A transformer of about 2300 kg, oil included, stands on four wheels in a kiosk that travels by lorry. Each wheel needs a stop that also keeps the transformer from lifting; 160 a year. Take the wheel's axis and the track's top as datum. The wheel is 125 mm in diameter and 36 mm wide. Above it lies a cross-bearer, its top 186 mm up and its outer edge 50 mm out from the axis. The track has M12 threads 132.5 and 182.5 mm out, on a line 10 mm to the outer side of the wheel's middle. On the inner side, a guide bar ends 19 mm from that middle. At 0.5 g sideways, two stops share the load: 5.6 kN each, at axle height.

One bent strip, 56 x 12 mm, does both jobs. Its upright stands against the wheel's rim, and its top turns inward over the bearer. It is laser-cut and bent, then painted.

The load bends the foot most at the first bolt hole: 5640 N x 56.5 mm = 319 N m on a section of 42.5 x 12 mm, which gives 312 MPa. S235 would yield there; S355 holds.

The inside bends have a radius of 26 mm, more than twice the thickness, so the steel doesn't crack. The upright is flat from 38 mm up, and the wheel touches it at 62.5 mm.

The hook reaches 57 mm over the bearer. Because of its bend it clears the bearer's corner by only about 1 mm, so the transformer can hardly rise. The foot is 140 mm long with two 13.5 mm holes, which take bolts, or plug welds where a stop is permanent. The strip covers the wheel's full width and passes the guide by 1 mm.

The part in CadQuery (millimetres):

```python
"""Chock. x = 0 is the upright's face, 62.5 mm out from the wheel's axis; y = 0 is the line of the track's threads; z = 0 is the track's top."""

import cadquery as cq

CLEAR = {4: 4.5, 6: 6.6, 8: 9, 10: 11, 12: 13.5, 16: 17.5}
WHEEL_D = 125
FORK_H = 73.5
CHOCK_W, CHOCK_T, CHOCK_BEND, CHOCK_HOOK, CHOCK_PLAY, CHOCK_FOOT, CHOCK_BOLTS = 56, 12, 26, 70, 5, 140, (70, 120)
BEARER = (100, 50, 5)

hook = WHEEL_D / 2 + FORK_H + BEARER[1] + CHOCK_PLAY
outer = CHOCK_BEND + CHOCK_T  # outside radius of the bends

part = (
    cq.Workplane("XZ")
    .moveTo(-CHOCK_HOOK, hook)
    .lineTo(-CHOCK_BEND, hook)
    .tangentArcPoint((0, hook - CHOCK_BEND), relative=False)
    .lineTo(0, outer)
    .tangentArcPoint((outer, 0), relative=False)
    .lineTo(CHOCK_FOOT, 0)
    .lineTo(CHOCK_FOOT, CHOCK_T)
    .lineTo(outer, CHOCK_T)
    .tangentArcPoint((CHOCK_T, outer), relative=False)
    .lineTo(CHOCK_T, hook - CHOCK_BEND)
    .tangentArcPoint((-CHOCK_BEND, hook + CHOCK_T), relative=False)
    .lineTo(-CHOCK_HOOK, hook + CHOCK_T)
    .close()
    .extrude(CHOCK_W / 2, both=True)
)
bolts = (
    cq.Workplane("XY")
    .pushPoints([(x, 0) for x in CHOCK_BOLTS])
    .circle(CLEAR[12] / 2)
    .extrude(CHOCK_T)
)

result = part.cut(bolts)
```
